Six tines make the floor of a loader fork, and this beam holds them. They stand at 195 mm pitch in weld-in sleeves 44.8 mm thick and 100 mm long. Each tine reaches 810 mm from its sleeve's rear end to a point of 4 mm radius, and the fork must stand level on the beam's underside and these points. End plates 1,064 mm apart and two uprights, 195 mm either side of the middle, take the load away; the back wall's flange lies on top. Prying puts 1.15 kNm on each tine at the beam. A socket 46 mm in outside diameter must reach the nuts from behind, under a ledge whose lowest corner is 68 mm above the ground and 146 mm behind the beam's middle. The beam lies in slurry. 300 a year.

Between supports the tines twist the beam, so it is a closed tube: S355, 80 mm deep, 100 mm high, with 6 mm walls. Two tines feeding one support give 2.3 kNm / (2 × 6,890 mm² × 6 mm) = 28 MPa. The sleeves pass through both walls and stand out 10 mm each side for a weld all round, so each tine's moment becomes a couple of about 16 kN per wall.

The holes are 45 mm, centred 37 mm above the underside. That leaves 24.4 mm from the nut's axis to the ledge, where the socket needs 23 mm. They dip 2.5° to the front, so that points and beam touch the ground together. Even with the dip, the holes stay on the flat of the walls, clear of the 12 mm corners.

The tube is sawn to 1,064 mm and drilled in a jig, which holds pitch and dip.

CAD program (CadQuery, mm):

```python
"""Tine beam. The origin is at the beam's middle, 50 mm above its underside; +Y is the front."""

from math import asin, degrees
import cadquery as cq

PLATE = 8
WIDTH = 1080
INNER = WIDTH - 2 * PLATE  # between the end plates
BEAM = 80
BEAM_R = 12
TINE_BEAM_H = 100
TINE_BEAM_WALL = 6
LOWER_COUNT = 6
LOWER_PITCH = 195
SEAT_Z = 37  # low, so that a 46 mm socket passes under the ledges to the nuts
SLEEVE_HOLE, SLEEVE_L = 45, 100
POINT_R = 4
LOWER_L = 810
DIP = degrees(asin((SEAT_Z - POINT_R) / (LOWER_L - POINT_R - SLEEVE_L / 2)))  # the fork stands on points and beam
LOWER_X = [(i - (LOWER_COUNT - 1) / 2) * LOWER_PITCH for i in range(LOWER_COUNT)]
length = INNER
height = TINE_BEAM_H
wall = TINE_BEAM_WALL
radius = BEAM_R

bore = (
    cq.Workplane("YZ")
    .rect(BEAM - 2 * wall, height - 2 * wall)
    .extrude(length / 2, both=True)
    .edges("|X")
    .fillet(radius - wall)
)
holes = (
    cq.Workplane("XY", origin=(0, 0, SEAT_Z - TINE_BEAM_H / 2))
    .transformed(rotate=(-90 - DIP, 0, 0))
    .pushPoints([(x, 0) for x in LOWER_X])
    .circle(SLEEVE_HOLE / 2)
    .extrude(BEAM, both=True)
)
beam = (
    cq.Workplane("YZ")
    .rect(BEAM, height)
    .extrude(length / 2, both=True)
    .edges("|X")
    .fillet(radius)
    .cut(bore)
    .cut(holes)
)

result = beam
```
